- Fixed to a sliding glass sash; when the sash is shut it holds down the lever of a safety switch, which lets a UV lamp burn.
- Datum: the top edge and rear face of the 5 mm pane, sash shut.
- The switch sits on a wall 22.5 mm behind the pane. Its lever is 4.4 mm wide, centred 17.4 mm behind the pane, and runs sideways from its pivot to a free tip.
- The free tip stands 24 mm above the pane's edge and must be held at 19 mm.
- The sash has 2.5 mm of side play each way.
- The glass is toughened and can't be drilled here. Its front face is free.
- A replacement switch must not be fitted with its lever on the wrong side of the striker, above it, where the shut sash would never press it and the rising sash would bend it.
- Lever force: under 2 N.

With no hole allowed, the striker is glued on. It is folded from 1.5 mm stainless sheet, which needs no coating that could peel under the glue.

A foot 16 mm wide lies on the front of the pane and overlaps it by 25 mm, 400 mm2 of glue for less than 2 N. It rises past the edge and folds back over the glass, with its underside 19 mm above the edge. That arm reaches 19.5 mm behind the pane, so it covers the lever and still clears the wall by 3 mm.

The arm is centred on the lever's tip. Half its width, 8 mm, overlaps the lever, and 5.5 mm remains at the worst side play.

The lever's free tip is 5 mm higher than its held position, so the striker has left it after 5 mm of lift. An ear 12 mm high stands up from the arm on the pivot's side. It blocks the space above, so a lever can't be fitted there.

The model, in CadQuery:

```python
"""Sash striker.

X = 0 is the middle of the arm, with the lever's pivot towards -X.
Y = 0 is the arm's underside, 19 mm above the pane's top edge; +Y is up.
Z = 0 is the pane's middle plane, 2.5 mm in front of its rear face; +Z is to the front.
"""

import cadquery as cq

SHEET, BEND = 1.5, 1.5  # sheet, inside radius
CORNER = SHEET + BEND
GLASS = 5
SASH_D = 27
SASH_H = 700
SASH_S = 70
WALL_D, WALL_S = 52, 737  # the wall that carries the switch
SWITCH_AT = (500, 42)
STRIKER_S = WALL_S + SWITCH_AT[1] + 10 - SASH_S

face, tip, half, ear = GLASS / 2 + SHEET, SASH_D + 3 - WALL_D, 8, 12
end = SASH_H - STRIKER_S - 25
side = -half - CORNER

striker = (
    cq.Workplane("YZ")
    .moveTo(SHEET, tip)
    .lineTo(SHEET, face - CORNER)
    .tangentArcPoint((-CORNER, CORNER))
    .lineTo(end, face)
    .lineTo(end, face - SHEET)
    .lineTo(-BEND, face - SHEET)
    .tangentArcPoint((BEND, -BEND))
    .lineTo(0, tip)
    .close()
    .extrude(half, both=True)
)

# with this ear a new switch can't be fitted with its lever above the striker
striker = striker.union(
    cq.Workplane("XY", origin=(0, 0, tip))
    .moveTo(side, ear)
    .lineTo(side, CORNER)
    .tangentArcPoint((CORNER, -CORNER))
    .lineTo(0, 0)
    .lineTo(0, SHEET)
    .lineTo(-half, SHEET)
    .tangentArcPoint((-BEND, BEND))
    .lineTo(side + SHEET, ear)
    .close()
    .extrude(ear)
)

result = striker
```
